- Keeps a breaker's horizontal opening spring straight, guides the rod inside it, and stops the closing stroke.
- Datum: the face of a 12.7 mm steel wall, towards the spring. The wall has a 44.6 mm hole and three 9 mm holes on a 60 mm circle.
- Spring: 80 mm inside, wire 21 mm. It rests on a loose ring, bore 76.8 mm and 9.53 mm thick, which lies on the wall and takes the spring's force.
- Rod: 30 mm, sliding 109 mm in two bushes, each 34 mm outside and 15 mm long. Its thick eye comes within 4 mm of the wall's far side.
- Stop: the spring's moving seat has a flat boss 72 mm across. With the breaker latched closed the boss stands 435.5 mm from the datum; it must be stopped after 3.5 mm more.
- 10,000 operations, sheltered outdoors; 300 made yearly.

The guide stands out 432 mm from the wall, held only at its foot, so I keep it light: 3.9 kg in aluminium against 11 kg in steel. It is turned from 6061-T6 bar.

Its length is the stop. At 432 mm it leaves the 3.5 mm that the latched position needs, and a flat end face meets the boss.

The foot is 76.2 mm across for the first 32 mm. This centres the ring and the spring's end coil, with 1.9 mm a side. Beyond it the stem narrows to 72 mm, so the working coils have 4 mm a side and move freely.

The rod touches only the two bushes, one at each end; the 31.75 mm bore between them stays clear. Set so far apart, they hold the rod in line.

A 44 mm spigot centres the guide in the wall and ends flush with its far side, because the rod's eye comes close there. Three M8 threads, 20 mm deep, take screws through the wall.

CAD program (OpenSCAD, mm):

```openscad
// Spring guide. It keeps the opening spring straight; its end stops the closing stroke.

$fn = 192;
eps = 0.01;

PITCH = 1.25;  // M8, ISO 261 coarse thread
SUPPORT_THREAD_D = 8;
SUPPORT_THREAD_L = 20;
SUPPORT_CORE_D = 6.8;
BUSH_L = 15;
SPRING_WALL_T = 12.7;
OPENING_ROD = 30;
GUIDE_D = 76.2;
GUIDE_BORE = 31.75;
GUIDE_SPIGOT = 44;
GUIDE_PCD = 60;
SEAT_RING_T = 9.53;
GUIDE_STEM = 72;  // the spring's end coils have 1.9 a side, its working coils 4
GUIDE_FOOT_L = 32;
GUIDE_SCREWS = 3;
SEAT_LIP = 10;
OPENING_FITTED = 436;  // fitted length of the opening spring
OPENING_SPARE = 3.5;

foot = -SPRING_WALL_T;
top = SEAT_RING_T + OPENING_FITTED - SEAT_LIP - OPENING_SPARE;
seat = OPENING_ROD / 2 + 2;
bore = GUIDE_BORE / 2;

// Half of the round piece, as radius and height.
module section() {
    polygon([
        [seat, foot + 0.5],
        [seat + 0.5, foot],
        [GUIDE_SPIGOT / 2 - 1, foot],
        [GUIDE_SPIGOT / 2, foot + 1],
        [GUIDE_SPIGOT / 2, 0],
        [GUIDE_D / 2 - 0.5, 0],
        [GUIDE_D / 2, 0.5],
        [GUIDE_D / 2, GUIDE_FOOT_L],
        [GUIDE_STEM / 2, GUIDE_FOOT_L + 8],
        [GUIDE_STEM / 2, top - 4],
        [GUIDE_STEM / 2 - 4, top],
        [seat + 0.5, top],
        [seat, top - 0.5],
        [seat, top - BUSH_L],
        [bore, top - BUSH_L],
        [bore, foot + BUSH_L],
        [seat, foot + BUSH_L]
    ]);
}

// Blind thread, up from z = 0, with its deeper core hole.
module tapped(d, core, depth, pitch) {
    translate([0, 0, -eps]) {
        cylinder(d = core, h = depth + 2.5 * pitch + eps);
        cylinder(d = d, h = depth + eps);
    }
}

difference() {
    rotate_extrude() section();
    for (k = [0 : GUIDE_SCREWS - 1])
        rotate([0, 0, k * 360 / GUIDE_SCREWS])
            translate([GUIDE_PCD / 2, 0, 0])
                tapped(SUPPORT_THREAD_D, SUPPORT_CORE_D, SUPPORT_THREAD_L, PITCH);
}
```
